Three small gearboxes in a floor robot end in this gear, which carries a tool outside the case; the year's need is 600,000. Heights are from the case's outer face. A nylon pinion of 12 teeth, module 0.8, 20 degrees, shifted by +0.3 module, drives it at 14.4 mm centre distance, from 6.2 to 10.6 mm, and must be slowed 2:1. The wheel moulded with that pinion, 34.6 mm across, reaches under this gear, with its top at 6.2 mm. The cover's inner face is at 11.2 mm, and its plain bush, of PBT with 30% glass and 8.2 mm in bore, ends at 16.9 mm. The tool bears at 17.2 mm. It has a hexagonal pocket, 6.1 mm across flats and 4.5 deep, and is held by an ST2.2 screw through its middle. Peak torque is 0.35 N m at up to about 190 rpm. Grease inside; grit and damp outside.

Gear, shaft and tool drive are one acetal moulding, which runs well against the nylon pinion. In the cover's bush it needs the grease, as the glass there can scour acetal; the journal's wear is still to be tried over the robot's life. Slowing 2:1 at 14.4 mm centres gives 24 teeth of module 0.8, 4 mm wide. At the peak a tooth takes 0.35 / 0.0096 = 36 N. Where one tooth carries this alone, about 1.2 mm above its root, it would bend a sharp-cornered root, 1.1 mm thick, to 6 x 36 x 1.2 / (4 x 1.1²) = 54 MPa. Acetal yields at about 65 MPa, and a sharp corner can double the stress, so such teeth could crack at the peak. The roots therefore have a radius of 0.3 mm, for which the gaps have room and which the pinion's tips clear. The tooth is then weakest 0.15 mm higher up, where it is 1.2 mm thick, and bends to 6 x 36 x 1.05 / (4 x 1.2²) = 39 MPa. The rounded corner raises this about 1.5 times, to 59 MPa, which is still below yield.

The journal is 8.03 mm across in the 8.2 mm bush. A 10.4 mm shoulder stops 0.15 mm short of the cover, and the tool, screwed against the journal's end, holds the gear from the other side.

Beyond it stands a hexagon of 6 mm, where 0.35 N m makes a shear stress of only about 9 MPa. It ends 0.6 mm short of the pocket's floor, which leaves room for the gate's stub; the tool therefore seats on the journal's end and not on the stub. The screw's hole is cored through the hexagon, and a wider core from the gear's side keeps the shaft from sinking.

The part in build123d (millimetres):

```python
"""Output gear. Drives a climbing wheel or the side brush by its hexagon; they are screwed against the journal's end, clear of the gate on the hexagon's end."""

import math
from build123d import *

DRAFT, FINE_DRAFT = 1, 0.6  # degrees on moulded walls, and on the skin, seats and core pins
FINE_SLOPE = math.tan(math.radians(FINE_DRAFT))
BIG, SMALL = 2.9, 2.2  # thread-forming screws ST2.9 and ST2.2
PILOT = {BIG: 2.3, SMALL: 1.75}
CUT = Mode.SUBTRACT
ASIDE = Mode.PRIVATE
ORIGIN = (0, 0)


def polar(r, angle, at=ORIGIN):
    return (at[0] + r * math.cos(math.radians(angle)), at[1] + r * math.sin(math.radians(angle)))


VESTIGE = 0.6
PINION = 12
OUTPUT_TEETH = 24
COARSE = 0.8
SHIFT, BACKLASH = 0.3, 0.12  # in modules
ROOT_R = 0.3  # radius in the corners of the tooth roots, which could crack if sharp
FACE = 4
LANE_A = 6.6
CASE_Z = 11.2
JOURNAL, OUTPUT_NECK, OUTPUT_TIP, OUTPUT_HEX = 8, 17.2, 21.7, 6  # the output gear's own shaft


def disc(d, *spots):
    return [Face(Wire.make_circle(d / 2, Plane((x, y, 0), (1, 0, 0), (0, 0, 1)))) for x, y in spots or [ORIGIN]]


def hexagon(flats, at=ORIGIN, r=0):
    return poly([polar(flats / math.sqrt(3), 60 * k, at) for k in range(6)], r)


def outline(edges):
    face = Face(Wire(edges))
    return face if face.normal_at().Z > 0 else Face(Wire([e.reversed() for e in edges[::-1]]))


def poly(points, r=0):
    """A polygon with rounded corners; a third number at a point is that corner's own radius."""
    corners = []
    for before, here, after in zip(points[-1:] + points[:-1], points, points[1:] + points[:1]):
        p, radius = Vector(here[:2]), here[2] if len(here) > 2 else r
        a, b = (Vector(before[:2]) - p).normalized(), (Vector(after[:2]) - p).normalized()
        half = math.radians(a.get_angle(b)) / 2
        corners.append((p + a * radius / math.tan(half), p + (a + b).normalized() * radius * (1 / math.sin(half) - 1), p + b * radius / math.tan(half)) if radius else (p,
                p, p))
    edges = []
    for (start, middle, end), following in zip(corners, corners[1:] + corners[:1]):
        if (end - start).length > 1e-6:
            edges.append(Edge.make_three_point_arc(start, middle, end))
        if (following[0] - end).length > 1e-6:
            edges.append(Edge.make_line(end, following[0]))
    return outline(edges)


def tooth_flank(module, teeth):
    """Three points (radius, half angle) of an involute flank at 20 degrees, and the root radius. Pinions are shifted out and wheels in."""
    shift, pressure = SHIFT if teeth == PINION else -SHIFT, math.radians(20)
    pitch, involute = module * teeth / 2, lambda a: math.tan(a) - a
    base, root, tip = pitch * math.cos(pressure), pitch + module * (shift - 1.25), pitch + module * (shift + 1)
    half = (module * (math.pi / 2 + 2 * shift * math.tan(pressure)) - BACKLASH * module) / (2 * pitch) + involute(pressure)
    low = max(base, root)
    return [(r, math.degrees(half - involute(math.acos(base / r)))) for r in (low, (low + tip) / 2, tip)], root


def spur(module, teeth, at=ORIGIN):
    """A spur gear's outline, with one tooth on +x."""
    (flank, root), edges = tooth_flank(module, teeth), []
    for k in range(teeth):
        middle = 360 * k / teeth
        up, down = [polar(r, middle - a, at) for r, a in flank], [polar(r, middle + a, at) for r, a in flank[::-1]]
        gap = [down[2], polar(root, middle + flank[0][1], at), polar(root, middle + 360 / teeth - flank[0][1], at),
               polar(flank[0][0], middle + 360 / teeth - flank[0][1], at)]
        edges += [Edge.make_three_point_arc(*up), Edge.make_line(up[2], down[0]), Edge.make_three_point_arc(*down)]
        edges += [Edge.make_line(a, b) for a, b in zip(gap, gap[1:]) if math.dist(a, b) > 1e-6]
    return outline(edges)


def flat(items):
    return [face for item in items for face in flat(item)] if isinstance(items, (list, tuple)) else [items]


def draw(sketch, start, end, mode=Mode.ADD, draft=DRAFT, on=Plane.XY):
    """Extrudes a sketch from one level to another; with draft it narrows toward the end."""
    upward = end > start
    faces = [face if upward else outline(face.mirror(Plane.XZ).outer_wire().order_edges()) for face in flat(sketch)]
    place = on.offset(start).location * Location((0, 0, 0), (0 if upward else 180, 0, 0))
    bodies = [Solid.extrude(face, (0, 0, abs(end - start))) for face in faces]
    if draft:
        bodies = [body.draft([wall for wall in body.faces() if abs(wall.normal_at().Z) < 0.5], Plane.XY, draft) for body in bodies]
    return place * bodies[0] if mode == ASIDE else add([place * body for body in bodies], mode=mode)


def block(sketch, start, end, mode=Mode.ADD, on=Plane.XY):
    """Extrudes a sketch square: short walls, seats, gear teeth and bought parts."""
    return draw(sketch, start, end, mode, 0, on)


def lathe(profile, *spots, mode=Mode.ADD, arc=(0, 360), r=0, on=Plane.XY):
    """Revolves a profile of (radius, level) about an axis at each spot of the plane."""
    face = Plane.XZ * poly(profile, r)
    body = Solid.revolve(face.rotate(Axis.Z, arc[0]), arc[1] - arc[0], Axis.Z)
    copies = [body.moved(on.location * Location((x, y, 0))) for x, y in spots or [ORIGIN]]
    return copies[0] if mode == ASIDE else add(copies, mode=mode)


def seat(d, mouth, floor, *spots, lead=0.3, mode=CUT, on=Plane.XY, grips=False):
    """A round seat with a lead-in chamfer at its mouth. d holds at its floor; one deeper than 3 has draft, unless it grips a pin."""
    way, depth = math.copysign(1, floor - mouth), abs(floor - mouth)
    r = d / 2 + (depth * FINE_SLOPE if depth > 3 and not grips else 0)
    return lathe([(0, mouth), (r + lead, mouth), (r, mouth + lead * way), (d / 2, floor), (0, floor)], *spots, mode=mode, on=on)


def pilots(spots, mouth, floor, screw=BIG, on=Plane.XY):
    """Cored holes for thread-forming screws."""
    seat(PILOT[screw] - 2 * max(abs(floor - mouth) - 3, 0) * FINE_SLOPE, mouth, floor, *spots, on=on)


def journal_gear(teeth):
    block(spur(COARSE, teeth), LANE_A, LANE_A + FACE)
    block(disc(JOURNAL + 2.4), LANE_A + FACE, CASE_Z - 0.15)
    block(disc(JOURNAL + 0.03), LANE_A + FACE, OUTPUT_NECK)
    draw(disc(12), LANE_A, LANE_A + 2, CUT)
    draw(disc(4.4), LANE_A, OUTPUT_NECK - 2, CUT)


tip = OUTPUT_TIP - VESTIGE
with BuildPart() as gear:
    journal_gear(OUTPUT_TEETH)
    root = tooth_flank(COARSE, OUTPUT_TEETH)[1]
    fillet(gear.edges().filter_by(Axis.Z).filter_by(lambda edge: abs(math.hypot((edge @ 0.5).X, (edge @ 0.5).Y) - root) < 0.01), ROOT_R)
    draw(hexagon(OUTPUT_HEX), OUTPUT_NECK, tip)
    pilots([ORIGIN], tip, LANE_A, SMALL)

result = gear.part
```
